The battery of our racing quadcopter lies on a smooth HDPE deck under a single 20 mm strap, and shrink wrap on HDPE slides. I want a layer between them that stops this. The pack weighs 135 g; allow 5 N sideways for quick turns and light knocks. Its underside is 76 x 30 mm, but the edges are rounded, so only about 58 x 26 mm is truly flat. The layer should leave the craft with the pack, because packs are changed in under a minute between heats. Outdoors, 5 to 35 °C, with dust and grass. 400 a year.

Grip is all that is asked. With a friction coefficient near 0.2, bare wrap on HDPE needs 25 N of strap force to hold 5 N. Rubber at about 0.7 needs 7 N, which a hand-closed strap gives easily.

I use chloroprene sheet, which stands weather, with adhesive on one face. It sticks to the pack and comes away with it. At 59 x 28 mm it covers the flat of the underside and runs up to 1 mm under the rounded edges, still inside the pack's outline.

One millimetre is enough for grip and adds little height. The corners are rounded to 3 mm, since square ones start to peel. A flat shape like this is simply cut from the sheet.

The part in build123d (millimetres):

```python
"""Battery pad."""

from build123d import *

PAD_L = 59
PAD_W = 28
PAD_T = 1
PAD_R = 3

with BuildPart() as pad:
    with BuildSketch():
        RectangleRounded(PAD_L, PAD_W, PAD_R)
    extrude(amount=PAD_T)

result = pad.part
```
